- Rides up and down 100 mm inside a robot's head, and carries the top of a shaft that turns freely in it.
- Datum: shaft axis, block's top; x right, y to the rear.
- Shaft: two bearings 12 x 21 x 5, stacked from the top.
- Ball screw nut at (-8, 28.9): body 20 mm, flange on top, four M3 screws on 23.4 x 13.5.
- Guide rod of 8 mm at (19, 26), with a ball bush 15 x 24 put in from the top and kept by a screw at (19, 36.5).
- A sensor looks down at (9, 14); a bumper meets the underside at (-17, 8).
- Room: x = ±30, y from -26 to 42.3, where motors stand.
- In that room, at the bottom of the stroke: a second sensor, 5 mm thick, at (14.8, -17.6) reaches 7 mm above the block's underside. Its 2 mm cable rises to 20 mm above it, crosses to (26, -8) and drops below the block by (26, 4).
- Loads: 66 N of weight, most of it on the shaft; 230 N peak from the screw. The three axes must stay parallel.
- 200 a year.

Three parallel axes in one small piece decide the process: it is milled from 6061 bar, and all three bores are made in one holding from the top.

The height of 30 mm follows from the 24 mm bush, which sits on a shoulder with a 12 mm hole below. The shaft's bore is 21.02 mm and 10 deep, for two bearings set in retaining compound. The weight pushes them down on a shoulder round an 18.5 mm hole, so the compound isn't what carries the payload. The nut's 20 mm bore runs right through.

The screw pulls 30 mm from the shaft, so 230 N tips the block with 6.9 N m; the long bush and the shaft take that between them.

The outline spans x = -26 to 29 and ends at y = 41, 1.3 mm before the motors. It narrows round the shaft to save weight and to pass the second sensor, which it clears by 3.3 mm, and that sensor's cable. It stays solid under the sensor that looks down on it and over the bumper.

The part in CadQuery (millimetres):

```python
"""Lift block. x and y start at the shaft's axis; z starts at the head's underside, so the block's top lies at z = 214, drawn at the top of its stroke."""

import math
import cadquery as cq

BOTH = (-1, 1)
PITCH = {3: 0.5}  # ISO 261, coarse
LEAD_IN = 0.5
B6801 = (12, 21, 5)
HTD3 = dict(pitch=3)
Z_BELT = (HTD3, 56, 32, 32)


def centres(kind, teeth, n1, n2):
    """The distance between two pulleys' axes that a belt of so many teeth gives."""
    r1, r2, c = n1 * kind["pitch"] / math.tau, n2 * kind["pitch"] / math.tau, teeth * kind["pitch"] / 2
    for _ in range(40):
        a = math.asin((r1 - r2) / c)
        c = (teeth * kind["pitch"] - r1 * (math.pi + 2 * a) - r2 * (math.pi - 2 * a)) / (2 * math.cos(a))
    return c


HEAD_HALF = 32
COVER_T = 2
INNER = HEAD_HALF - COVER_T
LIFT_Z = (184, 214)
LIFT_REAR = 41
MOTOR_Y = 64
SPLINE_D = 16
Z_NUT = (20, 24)
Z_NUT_HOLES = (23.4, 13.5)
Z_SCREW = (-8, MOTOR_Y - math.sqrt(centres(*Z_BELT) ** 2 - 8 ** 2))
GUIDE = (19, 26)
GUIDE_D = 8
GUIDE_BUSH = (15, 24)
RETAINER, GUIDE_KEEPER = 0.02, (GUIDE[0], GUIDE[1] + 10.5)  # play for retaining compound, and the screw that keeps the bush


def grid(along, across, middle=(0, 0)):
    return [(middle[0] + a * along / 2, middle[1] + b * across / 2) for a in BOTH for b in BOTH]


def tapped(m, depth):
    """The cutter for a blind tapped hole, down from z = 0."""
    core, floor = round(m - PITCH[m] + 0.01, 1), depth + 2 * PITCH[m] + 0.5
    return (
        cq.Workplane("XZ")
        .polyline([(0, 0), (m / 2, 0), (m / 2, -depth), (core / 2, -depth), (core / 2, -floor), (0, -floor - 0.3 * core)])
        .close()
        .revolve(360, (0, 0, 0), (0, 1, 0))
    )


Z_NUT_SCREWS = grid(*Z_NUT_HOLES, Z_SCREW)

low, top = LIFT_Z

# corners (x, y, radius)
corners = [(-15, -15, 8), (14, -15, 8), (14, 12, 6), (INNER - 1, 16, 4), (INNER - 1, LIFT_REAR, 4), (-26, LIFT_REAR, 4), (-26, 4, 8)]
lift = (
    cq.Workplane("XY", origin=(0, 0, low))
    .polyline([(x, y) for x, y, _ in corners])
    .close()
    .extrude(top - low)
)
for x, y, r in corners:
    lift = lift.edges(cq.selectors.NearestToPointSelector((x, y, (low + top) / 2))).fillet(r)

# H7 bores, each with a lead-in
lift = (
    lift.faces(">Z")
    .workplane(origin=(0, 0, top))
    .pushPoints([(0, 0)])
    .cboreHole(SPLINE_D + 2.5, B6801[1] + RETAINER, 2 * B6801[2])
    .pushPoints([Z_SCREW])
    .hole(Z_NUT[0])
    .pushPoints([GUIDE])
    .cboreHole(GUIDE_D + 4, *GUIDE_BUSH)
)
lift = lift.faces(">Z").edges("%CIRCLE").filter(lambda e: e.IsClosed()).chamfer(LEAD_IN)

screw_hole = tapped(3, 8)
for x, y in (*Z_NUT_SCREWS, GUIDE_KEEPER):
    lift = lift.cut(screw_hole.translate((x, y, top)))

result = lift
```
